- An intermediate gear in the foot drive of a small toy robot. The same piece serves in two successive stages.
- It turns on a fixed 2 mm steel pin, between thrust faces 6.7 mm apart. Datum: the gear's input end.
- Input: a 10-tooth pinion, module 0.5, 20°, shifted outward by 0.4 module, at 9.25 mm centres. It covers at least 0 to 2.9 mm.
- Output: a 27-tooth wheel, shifted inward by 0.4 module, also at 9.25 mm. It begins at 2.9 mm and is 14.2 mm across.
- Speed: up to 1,330 rpm.
- Worst load: 48 N mm, with the motor stalled.
- Greased, indoors, no upkeep.
- 200,000 a year.

The centre distance settles the teeth: 2 × 9.25 / 0.5 = 37, so a 27-tooth wheel meets the 10-tooth pinion, and a 10-tooth pinion drives the next wheel. Each stage reduces 2.7 to 1.

Both sets of teeth are moulded in one piece of acetal, which runs on steel with little wear. No joint then has to carry the torque between them.

The wheel is 2.4 mm wide and stops 0.5 mm short of the next wheel, which overlaps it. The pinion gets the remaining 4 mm, because it carries more: 48 / 2.5 = 19 N at stall, against 7 N on the wheel.

The pinion is shifted outward by 0.4 module. That avoids most of the undercut of ten teeth and leaves 1.0 mm between tooth root and bore. The wheel is shifted inward by as much, so the centres stay at 9.25 mm. The 2.1 mm bore leaves 0.1 mm of play on the pin.

CAD program (FreeCAD, mm):

```python
"""Foot gear."""

import math
import FreeCAD as App
import Part
from FreeCAD import Vector


def tan(degrees):
    return math.tan(math.radians(degrees))


def polar(radius, degrees):
    return (radius * math.cos(math.radians(degrees)), radius * math.sin(math.radians(degrees)))


MODULE, PRESSURE, SHIFT, BACKLASH = 0.5, 20, 0.4, 0.06
PINION_TIP, WHEEL_TIP = 0.85, 1.1  # in modules: long teeth stay in mesh when the gears have taken up their play
FOOT_PINION = 10
FOOT_WHEEL = 27
RUNNING_D = 2.1
FOOT_FACES = (2.4, 4)


def teeth(count, z0, z1):
    """An involute spur gear with a tooth on +X. Pinions are shifted outward, and wheels inward by as much."""
    shift = SHIFT if count < 17 else -SHIFT
    pitch = MODULE * count / 2
    base = pitch * math.cos(math.radians(PRESSURE))
    root = pitch + MODULE * (shift - 1.25)
    tip = pitch + MODULE * (shift + (PINION_TIP if count < 17 else WHEEL_TIP))
    thick = MODULE * (math.pi / 2 + 2 * shift * tan(PRESSURE)) - BACKLASH

    def half(radius):
        roll, at_pitch = (math.acos(min(base / r, 1)) for r in (radius, pitch))
        return math.degrees(thick / 2 / pitch + math.tan(at_pitch) - at_pitch - math.tan(roll) + roll)

    def spot(radius, angle):
        return Vector(*polar(radius, angle), z0)

    start, step, edges = max(base, root), 360 / count, []
    radii = (start, (start + tip) / 2, tip)
    for a in (k * step for k in range(count)):
        edges += [Part.Arc(*(spot(r, a - half(r)) for r in radii)).toShape(),
                  Part.LineSegment(spot(tip, a - half(tip)), spot(tip, a + half(tip))).toShape(),
                  Part.Arc(*(spot(r, a + half(r)) for r in radii[::-1])).toShape()]
        gap = [spot(start, a + half(start)), spot(root, a + half(start)),
               spot(root, a + step - half(start)), spot(start, a + step - half(start))]
        gap = gap if start > root else gap[1:3]
        edges += [Part.LineSegment(p, q).toShape() for p, q in zip(gap, gap[1:])]
    return Part.Face(Part.Wire(edges)).extrude(Vector(0, 0, z1 - z0))


def make_compound_gear(wheel, pinion, faces):
    piece = teeth(wheel, 0, faces[0]).fuse(teeth(pinion, faces[0], sum(faces)))
    return piece.cut(Part.makeCylinder(RUNNING_D / 2, sum(faces)))


result = make_compound_gear(FOOT_WHEEL, FOOT_PINION, FOOT_FACES)
Part.show(result)
```
